Background: a thin antenna mast stands on the tapering tail of an underwater vehicle, and this part holds it there. Heights count square from the skin at the mast's centre.

- Skin: 229 mm radius across the hull, curved lengthwise at 2,500 mm, 8 mm thick.
- Mast: 28 mm across, round, bonded in. Its end sits 15 mm above the skin and its top at 320 mm.
- A lead with a 24 mm plug comes down from the mast through a 25 mm hole in the skin.
- Held from inside by two M5 x 20 countersunk screws, 36 mm ahead of and behind the centre along the hull's axis. The skin falls aft at 9.9° there, so that is about 36.5 mm along the skin.
- Drag on the mast at 1.5 m/s: about 12 N, some 180 mm up.
- It should disturb the flow little.
- Two needed a year; sea water to 6,000 m.

Drag puts about 12 N × 0.18 m = 2.2 N m on the foot. Over screws 73 mm apart that is 30 N, so shape matters more than strength, and sintered PA12 does.

The body is lofted through three ellipses, from 104 x 52 mm below the skin line to 44 x 38 mm at 45 mm height. It is long in the direction of flow and closes in round the mast. The underside is cut to the tail's double curve with 0.15 mm to spare, which printing gives without extra work.

The mast sits 30 mm deep in a 28.4 mm bore, with 0.2 mm all round for adhesive. Below that the hole narrows to 25 mm. It still passes the plug, and the step carries the mast's end. Two holes, nearly 14 mm deep and square to the skin, are for heat-set M5 inserts, since threads cut in nylon wear when the mast comes off for service. They are 6.4 mm across, as the usual M5 insert needs: a 6 mm hole would be 0.4 mm too small, and the insert would push out more molten nylon than its knurls take up. If the insert's maker gives another figure, that one holds.

The part in CadQuery (millimetres):

```python
"""Mast foot."""

import math
import cadquery as cq

HULL_R = 266.5
TAIL_JOINT = 3530
BAND = 12  # from the joint to the tail's forward rim
TAPER_X, TAIL_ARC = 4200, 2500
PLUG_R = 12
MAST_X = 4630
MAST_R = 14
MAST_FOOT = (104, 52, 45)
MAST_SCREW = 36
MAST_SEAT = 15
INSERT_HOLE = 6.4  # for a heat-set M5 insert
LEAD_HOLE, SADDLE_GAP = 2 * PLUG_R + 1, 0.15  # each lead passes with its plug on
GIMBAL_X = 5060
YOKE_T = 38
TAIL_END = GIMBAL_X + YOKE_T / 2


def tail_slope(x):
    return math.degrees(math.asin(max(x - TAPER_X, 0) / TAIL_ARC))


def tail_r(x, depth=0):
    """Radius of the tail at x, that far under the skin."""
    return HULL_R - TAIL_ARC + math.sqrt((TAIL_ARC - depth) ** 2 - max(x - TAPER_X, 0) ** 2)


def on_tail(x):
    """The place square on the top of the tail's skin at x, z pointing outward."""
    return (
        cq.Location((0, 0, 0), (0, 0, 1), 90)
        * cq.Location((tail_r(x), 0, x))
        * cq.Location((0, 0, 0), (0, 1, 0), 90 - tail_slope(x))
    )


def tail(depth):
    """The tail that far under its skin, from its forward rim."""
    rim = TAIL_JOINT + BAND
    return (
        cq.Workplane("XZ")
        .moveTo(0, rim)
        .lineTo(HULL_R - depth, rim)
        .lineTo(HULL_R - depth, TAPER_X)
        .tangentArcPoint((tail_r(TAIL_END, depth), TAIL_END), relative=False)
        .lineTo(0, TAIL_END)
        .close()
        .revolve(360, (0, 0, 0), (0, 1, 0))
    )


def skin_under(x):
    """The tail, as seen by a piece that stands on its top at x; that piece's x points forward."""
    return tail(-SADDLE_GAP).val().moved(on_tail(x).inverse)


def insert_seats(x, spread):
    return [on_tail(x).inverse * on_tail(x + s) * cq.Location((0, 0, 1)) for s in (-spread, spread)]


def make_mast_foot():
    length, width, height = MAST_FOOT
    sections = [
        cq.Workplane("XY", origin=(0, 0, z)).ellipse(a, b).val()
        for z, a, b in (
            (-6, length / 2, width / 2),
            (14, length / 2 - 5, width / 2 - 2),
            (height, MAST_R + 8, MAST_R + 5),
        )
    ]
    foot = (
        cq.Workplane(obj=cq.Solid.makeLoft(sections))
        .cut(cq.Workplane(obj=skin_under(MAST_X)))
        .faces(">Z")
        .workplane(origin=(0, 0, height))
        .cboreHole(LEAD_HOLE, 2 * MAST_R + 0.4, height - MAST_SEAT)
    )
    for seat in insert_seats(MAST_X, MAST_SCREW):
        foot = foot.cut(
            cq.Workplane(cq.Plane(seat)).workplane(offset=-13).circle(INSERT_HOLE / 2).extrude(2 * 13)
        )
    return foot


result = make_mast_foot()
```
